A servo motor's stator core is 27 mm long and made of 54 equal sheets. At 20,000 motors a year that is 1,080,000 sheets. All sizes are from the shaft axis.

- Rotor: ten poles, 73.0 mm over its band, turning at up to 3000 rpm, so the field alternates at 250 Hz.
- Winding: twelve coils, one to a tooth, each of 124 turns of 0.6 mm wire, laid by a needle through the slot's mouth. Slots are lined with 0.25 mm paper.
- Housing: aluminium, bore 120 mm, put on hot, with a keyway 4.4 mm wide and 1 mm deep at 0°. It must hold the core against 7.16 N m.
- Plastic end rings: three round pegs of 3.04 mm at radius 56.3 mm, at 0°, 150° and 210°. The rings shrink by an uncertain amount after moulding, yet must sit central.

Over a million sheets a year means a progressive die. The strip is 0.5 mm M400-50A, thin enough to limit eddy loss at 250 Hz, and comes with bonding varnish, so the stack needs no rivets.

The bore of 74 mm leaves 0.5 mm to the rotor's band. Teeth are 10.5 mm wide. The yoke is 5.2 mm deep midway between teeth, half a tooth's width, because each tooth's flux parts both ways. The slot's mouth is 2.85 mm wide for the needle.

The outside is 120.1 mm, a 0.1 mm shrink fit in the housing. A tab 4 mm wide stands out 0.65 mm and sets the angle.

The pegs go into slots 3 mm wide and 3.5 mm long along the radius. Their flanks grip the pegs by 0.04 mm while the length takes up the ring's shrinkage. The slots lie behind teeth, where the yoke is deepest.

The model, in build123d:

```python
"""Stator lamination."""

import math
from build123d import *

CORE_DRAFT = 3
FRAME_BORE = 120
SHEET_T = 0.5
SHRINK_FIT = 0.1  # with retaining compound, which holds the core and carries its heat when the frame is over 90 C
STATOR_TAB = (4, 0.7)  # clocks the core in the frame: width and height
STATOR_BORE = 74
TEETH = 12
TOOTH_W = 10.5
YOKE_X = 53  # along a tooth
TIP_ROOT_X = 39.5
TIP = (37.6, 8.6)
SLOT_R = 0.5
PEG = (3, 3)  # size and length
PEG_SLOT = 3.5  # length of the core's radial slots: their flanks grip the pegs and centre the ring, however it has shrunk
PEG_R = 56.3
PEG_ANGLES = (0, 150, 210)  # uneven: the insulator fits one way


def polar(radius, angle):
    return (radius * math.cos(math.radians(angle)), radius * math.sin(math.radians(angle)))


def slope(height, angle=CORE_DRAFT):
    return height * math.tan(math.radians(angle))


PEG_POINTS = [polar(PEG_R, angle) for angle in PEG_ANGLES]


def slot_outline():
    """Corners (x, y, radius) of the slot after the tooth on +x; its neck runs into the bore."""
    half = 180 / TEETH
    neck = Vector(*TIP) - Vector(*polar(3, half))
    side = [(neck.X, neck.Y, 0), (*TIP, 0), (TIP_ROOT_X, TOOTH_W / 2, SLOT_R), (YOKE_X, TOOTH_W / 2, SLOT_R)]
    other = [(*tuple(Vector(x, -y).rotate(Axis.Z, 2 * half))[:2], r) for x, y, r in side[::-1]]
    return [*side, (YOKE_X, slope(YOKE_X, half), 0), *other]


outline = slot_outline()
with BuildSketch() as slot:
    Polygon(*[(x, y) for x, y, _ in outline], align=None)
    fillet([slot.vertices().sort_by_distance((x, y, 0))[0] for x, y, r in outline if r], SLOT_R)
with BuildPart() as lamination:
    with BuildSketch():
        Circle((FRAME_BORE + SHRINK_FIT) / 2)
        with Locations((FRAME_BORE / 2, 0)):
            Rectangle(2 * STATOR_TAB[1], STATOR_TAB[0])
        Circle(STATOR_BORE / 2, mode=Mode.SUBTRACT)
        with PolarLocations(0, TEETH):
            add(slot.sketch, mode=Mode.SUBTRACT)
        with Locations([Location(point, angle) for point, angle in zip(PEG_POINTS, PEG_ANGLES)]):
            SlotOverall(PEG_SLOT, PEG[0], mode=Mode.SUBTRACT)
    extrude(amount=SHEET_T)

result = lamination.part
```
